Please design the branch that feeds one nozzle from the side of a high-pressure pipe. It is a permanent part of the pipe, which is 316, 22 in diameter, with a 5.5 side hole.

Datum: the pipe's axis, positions along it from the spray bar's middle. The side hole is at 85.5. The nozzle's line leaves the axis at 83 and leans 15 degrees outward along the pipe. The nozzle seats 24 from the axis along that line, with an M14 x 1.5 stud 10.5 long and a flat sealing washer 22 in diameter.

The pipe turns so that the nozzle points anywhere from 10 to 40 degrees down. A flat rail, 24 wide, lies 17 above the axis throughout.

Pressure 350 bar, flow 8 L/min, recoil 35 N, salt spray. 200 a year.

The branch surrounds the pipe, so two ring welds seal it and the nozzle's recoil never works on a small patch. It is milled from a 316 block to match the pipe.

The 22.1 mm bore slides over the pipe. Round it the body is about 32 mm across, so it turns under the rail with a little under 1 mm to spare. That leaves 5 mm of wall; with water in the narrow gap under it, 35 MPa makes about 99 MPa.

A nose 24 mm wide carries the nozzle. Its face is milled square to the 15 degree line, so the washer seats flat. Because of that lean, the face's centre sits at 89 mm. I therefore make the body 28 mm long and centre it at 86 mm, and the whole 22 mm washer finds support. The threaded port runs through into the bore, over the pipe's side hole.

The model, in build123d:

```python
"""Banjo."""

from functools import cache
from math import cos, radians, sin
from build123d import *

SPLAY = 15
PIPE_D = 22
BANJO_Y = 83
BANJO_W = 24
BANJO_D = 32
PORT_SEAT = 24
PORT = 14
DOWN = (Align.CENTER, Align.CENTER, Align.MAX)


def facing(normal, *points):
    """Places on a face; z points out of it, as a screw's head does."""
    return [Location(Plane(point, z_dir=normal)) for point in points]


def outline(*corners, plane=Plane.XY):
    """The sketch of a plate from its corners: (x, y) or (x, y, radius)."""
    with BuildSketch() as sketch:
        with BuildLine():
            Polyline(*[c[:2] for c in corners], close=True)
        make_face()
        for corner in corners:
            if len(corner) > 2:
                fillet(sketch.vertices().sort_by_distance((*corner[:2], 0))[0], corner[2])
    return plane * sketch.sketch


def both_sides(*corners):
    """The corners of one half, followed by their mirror images across the x axis."""
    return [*corners, *[(c[0], -c[1], *c[2:]) for c in reversed(corners)]]


def holes(where, diameter, depth):
    with Locations(*where):
        Cylinder(diameter / 2, depth, align=DOWN, mode=Mode.SUBTRACT)


JET = Vector(cos(radians(SPLAY)), 0, sin(radians(SPLAY)))


def nozzle_port(root, reach):
    """The splayed face and the M14 x 1.5 port of the nozzle."""
    seat = Vector(0, 0, root) + JET * PORT_SEAT
    split(bisect_by=Plane(seat, z_dir=-JET))
    holes(facing(JET, seat), PORT, reach)
    return facing(JET, seat)


@cache
def make_banjo():
    """Feeds the nozzle from the pipe."""
    middle = BANJO_Y + 3
    with BuildPart() as banjo:
        with BuildSketch(Plane.XY.offset(middle)):
            add(outline(*both_sides((-BANJO_D / 2, BANJO_D / 2, BANJO_D / 2 - 0.5), (6, BANJO_D / 2, 8), (18, 12, 8), (PORT_SEAT + 8, 12))))
            Circle((PIPE_D + 0.1) / 2, mode=Mode.SUBTRACT)
        extrude(amount=BANJO_W / 2 + 2, both=True)
        nozzle_port(BANJO_Y, PORT_SEAT - 6)
    return banjo.part


result = make_banjo()
```
